The left foot's outer toe comes down steeply over the front of the foot. Work in the toe's own upright plane, from a datum on the ground inside the foot. The foot's soft surface lies about 70 mm ahead of it at a height of 390 mm, 80 mm at 270 and 105 mm at 190. The toe is glued to that surface and should grow out of it without a step at the top.

At its lower end it carries a claw with an oval root, 104 mm in the toe's plane and 96 mm across. The root's centre is 236 mm ahead and 141 mm up, and the claw points forward, 33° below the horizontal. The toe should show the broad cross plates of a bird's foot. Nothing rests on it, though visitors will touch it. Outdoors; 30 a year.

The toe only has to look right and hold a claw, so it is solid skinned foam, glued to foot and claw.

It starts 445 mm up, only 16 mm thick and 36 mm wide, where it beds into the foot and leaves no step. It then swells steadily on its way down and forward, to 132 mm thick and 116 mm wide at about 150 mm height. That is enough to back the claw's root both ways.

Its back follows the foot down to about 180 mm height. It is pressed into the soft surface as it is glued: about 3 mm deep at 390 mm height, 5 mm at 270 and 7 mm at 190. The strip of glue is so about 260 mm long, and some 45 mm wide near its lower end. A slimmer toe, 112 mm thick at its end, touches the foot only above about 330 mm. Its back stands 13 mm clear of the foot at 270 mm height and 26 mm clear at 190 mm, so a visitor who pulls at the claw levers on a short strip of glue.

The toe's own line falls at 45° toward its end, but the claw must point only 33° down. So the end is cut to a flat seat turned up by 12°, and the claw is glued square on it. The seat reaches just past the lower edge of the claw's 104 mm root. On the slimmer toe, which falls at about 55°, it is only about 92 mm long in the toe's plane, and that edge stands about 12 mm past it with nothing behind. At the top the foam stands about 10 mm past the root, like a cuticle. The last groove runs out under the root's edge, where a thick bead of elastic glue fills it.

Grooves 6 mm deep run across the front and fade out round the sides, which makes the plates. Both sides are alike, so the mould parts along the middle plane. The grooves run in the direction in which its halves open, and don't catch.

The part in build123d (millimetres):

```python
"""Steep toe."""

import functools
import math
from bisect import bisect
from collections import namedtuple
from itertools import accumulate
from build123d import *

TOES = {"long": [(-112, 450, 8, 18), (-150, 360, 24, 36), (-222, 290, 38, 46), (-315, 232, 50, 54), (-430, 196, 58, 60), (-520, 184, 60, 62)],
        "hanging": [(-106, 420, 8, 18), (-146, 335, 24, 36), (-216, 250, 38, 46), (-320, 174, 48, 52), (-445, 122, 52, 54), (-572, 100, 50, 52)],
        "short": [(-102, 445, 8, 18), (-104, 370, 24, 36), (-124, 300, 38, 46), (-190, 232, 52, 56), (-270, 192, 60, 62)],
        "inner": [(-84, 420, 8, 18), (-84, 340, 22, 32), (-112, 255, 34, 42), (-190, 176, 46, 50), (-310, 134, 52, 54)],
        "steep": [(-72, 445, 8, 18), (-92, 370, 24, 36), (-115, 297, 44, 46), (-151, 220, 62, 54), (-219, 152, 66, 58)],  # thick enough to bed on the foot down to 180, and to back the claw's root
        "dew": [(0, 0, 18, 22), (-22, -60, 28, 30), (-44, -130, 30, 30), (-54, -185, 27, 27)],
        "finger": [(-4, -14, 15, 14), (-13, -34, 18, 16), (-17, -56, 15, 14)]}
CLAW_LIFT = {"long": 10, "hanging": 0, "short": 30, "inner": 14, "steep": 12, "dew": 0, "finger": 0}


def glide(rows, count):
    """Rows at even steps, on curves that pass through the given ones and never overshoot them."""
    middle = lambda r: ((r[0] + r[3]) / 2, r[6], (r[2] + r[5]) / 2) if len(r) == 7 else r
    steps = [0.7 * math.dist(middle(a), middle(b)) + 0.2 * math.dist(a, b) for a, b in zip(rows, rows[1:])]
    rates = [[(v - u) / h for u, v in zip(a, b)] for a, b, h in zip(rows, rows[1:], steps)]
    slopes = [rates[0], *([2 * p * q / (p + q) if p * q > 0 else 0 for p, q in zip(a, b)] for a, b in zip(rates, rates[1:])), rates[-1]]
    run, out = [0, *accumulate(steps)], []
    for i in range(count):
        k = min(bisect(run, s := run[-1] * i / (count - 1)), len(steps)) - 1
        t, h = (s - run[k]) / steps[k], steps[k]
        out.append([(1 + 2 * t) * (1 - t) ** 2 * a + t * (1 - t) ** 2 * h * p + t * t * (3 - 2 * t) * b + t * t * (t - 1) * h * q for a, b, p, q in zip(rows[k], rows[k + 1], slopes[k], slopes[k + 1])])
    return out


def mix(a, b, t):
    return [u + (v - u) * t for u, v in zip(a, b)]


def fade(value, none, full):
    t = min(max((value - none) / (full - none), 0), 1)
    return t * t * (3 - 2 * t)


def dome(rung, inward, depth, anchor=0.5, keep=0.25):
    """Rungs that close an end over depth, tip first. The rung shrinks toward its anchor, to keep of its length."""
    ax, ay, az, bx, by, bz, wide = rung
    nx, nz = (bz - az) / math.hypot(bx - ax, bz - az), (ax - bx) / math.hypot(bx - ax, bz - az)
    way = -math.copysign(1, nx * (inward[0] + inward[3] - ax - bx) + nz * (inward[2] + inward[5] - az - bz))
    (cx, cz), floor, out = mix((ax, az), (bx, bz), anchor), min(ay, by), []
    for f in (0, 0.3, 0.58, 0.82):
        shift, size = way * depth * math.sqrt(1 - f * f), keep + (1 - keep) * f ** 1.5
        (px, pz), (qx, qz) = (mix((cx, cz), end, size) for end in ((ax, az), (bx, bz)))
        out.append((px + nx * shift, floor + (ay - floor) * f, pz + nz * shift, qx + nx * shift, floor + (by - floor) * f, qz + nz * shift, floor + (wide - floor) * f))
    return out


@functools.cache
def unit_section(waist, full):
    """Shares of the way from a to b, and of the swell."""
    turns = [math.pi * k / 120 for k in range(121)]
    return [(waist + (-waist if k < 60 else 1 - waist) * abs(math.cos(turn)) ** (2 / full), math.sin(turn) ** (2 / full) if 0 < k < 120 else 0) for k, turn in enumerate(turns)]


def section_points(rung, shares, waist, full):
    """Points at shares of the way along a rung's section."""
    ax, ay, az, bx, by, bz, wide = rung
    fine = [(ax + (bx - ax) * s, wide * across + (ay if s < waist else by) * (1 - across), az + (bz - az) * s) for s, across in unit_section(waist, full)]
    run = [0, *accumulate(map(math.dist, fine, fine[1:]))]
    spots = [(min(bisect(run, s := run[-1] * share), 120) - 1, s) for share in shares]
    return [mix(fine[k], fine[k + 1], (s - run[k]) / (run[k + 1] - run[k])) for k, s in spots]


def evenly(first, last, count):
    return [first + (last - first) * k / (count - 1) for k in range(count)]


def net(rungs, size, waist=0.5, full=2.2):
    return [section_points(rung, evenly(0, 1, size[1]), waist, full) for rung in glide(rungs, size[0])]


Skin = namedtuple("Skin", "triangles borders")  # one side of a wall; its borders are its first and last row and its first and last column


def skin_of(points, like=None):
    """Each mesh of a net is parted along its shorter diagonal, unless that lies in the seam, or as it is in the net that it is like."""
    meshes, guides = ([mesh for row, after in zip(rows, rows[1:]) for mesh in zip(row, row[1:], after[1:], after)] for rows in (points, like or points))
    diagonal = lambda p, q: (abs(p[1]) + abs(q[1]) < 1e-6, math.dist(p, q))
    triangles = [half for (a, b, c, d), (p, q, r, s) in zip(meshes, guides) for half in (((a, b, c), (a, c, d)) if diagonal(p, r) < diagonal(q, s) else ((a, b, d), (b, c, d)))]
    return Skin(triangles, [points[0], points[-1], [row[0] for row in points], [row[-1] for row in points]])


def finger_net(rows, size, plates=0):
    """Half of a toe or finger round its centre line, closed at both ends; plates: the depth between its cross plates."""
    rungs = []
    for k, (x, z, thick, wide) in enumerate(rows):
        (px, pz), (qx, qz) = rows[max(k - 1, 0)][:2], rows[min(k + 1, len(rows) - 1)][:2]
        nx, nz = ((pz - qz) * thick / math.hypot(qx - px, qz - pz), (qx - px) * thick / math.hypot(qx - px, qz - pz))
        rungs.append((x - nx, 0, z - nz, x + nx, 0, z + nz, wide))
    points = net(dome(rungs[0], rungs[1], 1.4 * rows[0][2]) + rungs + dome(rungs[-1], rungs[-2], 0.7 * rows[-1][2])[::-1], size, 0.5, 2.1)
    for row in points[4:-4:3] if plates else ():
        middle = mix(row[0], row[-1], 0.5)
        row[:] = [mix(p, middle, plates / math.dist(p, middle) * fade(j / size[1], 0.6, 0.3)) for j, p in enumerate(row)]
    return points


def facet(*corners):
    return Face(Wire.make_polygon(corners))


def facets(points):
    return [facet(*triangle) for triangle in skin_of(points).triangles]


def closed(faces):
    """The solid that a set of faces shuts in."""
    solid = Solid(Shell(faces))
    return solid if solid.volume > 0 else Solid(Shell(faces[::-1]))  # sewn from the mirrored half, whose faces turn the other way


def two_sided(points):
    return closed(facets(points) + facets([[(x, -y, z) for x, y, z in row] for row in points]))


def standing(at, up, lean=(1, 0, 0)):
    """The place of a pointed piece: its root at a point, its tip curving toward lean."""
    up = Vector(up).normalized()
    return Plane(at, x_dir=Vector(lean) - up * Vector(lean).dot(up), z_dir=up).location


def claw_place(kind):
    """At the end of a toe, pointing on along it and curving down."""
    (px, pz, _, _), (x, z, thick, _) = TOES[kind][-2:]
    along = Rot(0, CLAW_LIFT[kind], 0) * Pos(x - px, 0, z - pz)
    way = along.position.normalized()
    return standing(Vector(x, 0, z) + way * (0.3 * thick), way, (-way.Z, 0, way.X))


kind = "steep"
size = (30, 9)
plates = 6

seat = Plane(claw_place(kind))
points = [[tuple(Vector(p) - seat.z_dir * max(seat.z_dir.dot(Vector(p) - seat.origin), 0)) for p in row] for row in finger_net(TOES[kind], size, plates)]
with BuildPart() as part:
    add(two_sided(points), clean=False)

result = part.part
```
